Eight screw heads sit round the end of a robot's forearm, and this coloured band hides them. Measured from the forearm's end face, its seat is a cylinder 86 mm across and 9.5 mm long, which ends at a shoulder 89 mm across. The heads lie 4.75 mm from the end face, every 45°, and 0.25 mm below the surface. The neighbouring link, also 89 mm across, turns only 0.5 mm from the end face, so the band can't slide on or off along the axis. It must come off for service with the arm assembled, sit flush with the links, and bear wiping and handling. Production takes 800 a year.

Since it can't slide on, the ring has to open. A split about 2 mm wide lets it be sprung round the forearm, and lies midway between two screws so that no head shows.

Opened completely flat, a 1.35 mm wall at 43.8 mm mean radius strains by 0.675 / 43.8 = 1.5%. Polycarbonate yields at about 6%, so it springs back. It is also easily moulded in colour.

Removable double-sided tape 0.15 mm thick lines the bore. It holds the ring and peels off for service, and each refitting takes fresh tape. The bore is 0.15 mm over the seat's radius at the forearm's end face, which the tape fills. From there the bore widens to 0.2 mm over the seat's radius, which serves as mould draft. The outside is moulded 89 mm across, like both links, and the ring fills the 9.5 mm seat.

A narrower bore, meant to grip by the ring's own spring, wouldn't hold. To open a wall of 1.5 mm on average by 0.2 mm in radius takes only 2300 × (9.5 × 1.5³ / 12) × 0.2 / 43.7² = 0.64 N mm. At a radius of 43.7 mm that is 0.015 N, less than such a ring's own weight of about 0.05 N, so wiping could turn the split onto a screw head or lift its ends. That bore would also push the outside 0.2 mm proud of the links. The tape needs no spring. Even if only the half of its width by the end face bears, a wipe that drags with 10 N shears it by 10 / (4.75 × 268) = 0.008 N/mm², far below what such tape carries.

The model, in CadQuery:

```python
"""Blue ring. A split band that is taped over the forearm's screws; the split lies at the back."""

import math
import cadquery as cq

GAP = 0.5  # between two links
RING_WIDTH = 10
RING_R = 44.5


def polar(radius, angle, z=0):
    return cq.Vector(radius * math.cos(math.radians(angle)), radius * math.sin(math.radians(angle)), z)


BAND_R = RING_R - 1.5  # the forearm under the blue ring
RING_SPLIT = 112.5

tape, draft, height = 0.15, 0.05, RING_WIDTH - GAP  # removable double-sided tape lines the bore
ring = (
    cq.Workplane("XZ")
    .polyline([(BAND_R + tape, 0), (RING_R, 0), (RING_R - 0.1, height), (BAND_R + tape + draft, height)])
    .close()
    .revolve(360, (0, 0, 0), (0, 1, 0))
)

# the split is 2 wide at the top and narrows downwards by 1.5 degrees a side
top = 2 / 2
bottom = top - RING_WIDTH * math.tan(math.radians(1.5))
split = (
    cq.Workplane(cq.Plane(polar(RING_R, RING_SPLIT, height / 2), polar(1, RING_SPLIT + 90), polar(1, RING_SPLIT)))
    .polyline([
        (-bottom, -RING_WIDTH / 2),
        (bottom, -RING_WIDTH / 2),
        (top, RING_WIDTH / 2),
        (-top, RING_WIDTH / 2),
    ])
    .close()
    .extrude(5, both=True)
)

result = ring.cut(split)
```
